A thin tube, 34.9 outside, is held by the two upright legs of a stainless sheet bracket on a robot's forearm. The legs are only 3 mm thick, too thin to hold the tube in line by themselves. Design a piece that gives it a proper seat at each leg; one design has to do for both.

Datum is the tube's axis and each leg's front face. The tube starts at the rear leg's front face and passes through the front leg, 192 mm ahead, in a 35.3 mm hole. Once in place it is welded to the bracket, so the piece needn't keep it from sliding out. The legs end 28 mm above the axis and are 84 wide. There are 150 mm free in front of each.

At the tube's mouth, 647 mm from the rear leg, a hose pulls sideways with 100 N. That puts about 340 N on the front leg and 240 N on the rear one. The place gets splashed. 400 a year, two per robot.

A plain ring on the front face of each leg, with the tube through it, is enough. I turn it from stainless 304 so that it can be welded to the bracket and needs no coating.

It is 18 mm long, and 16 mm of the bore bear between its broken edges. The 340 N at the front leg then spreads over 35 × 16 mm, about 0.6 MPa, where the bare edge of the sheet would see over 3 MPa and let the tube rock. The bore is 0.25 mm larger than the tube, so the tube slides in through both rings.

The outside diameter is 46 mm. That gives a wall of 5.4 mm, thick enough to weld without closing the bore much, and leaves 5 mm of leg above the ring for the weld bead.

The edges are broken by 1 mm. Both ends are the same, so the ring can't be fitted the wrong way round.

The model, in CadQuery:

```python
"""Guide collar."""

import cadquery as cq

HOSE_GUIDE_D = 34.925
GUIDE_COLLAR = (46, 18)

result = (
    cq.Workplane("XY")
    .circle(GUIDE_COLLAR[0] / 2)
    .circle((HOSE_GUIDE_D + 0.25) / 2)
    .extrude(-GUIDE_COLLAR[1])
    .edges("%CIRCLE")
    .chamfer(1)
)
```
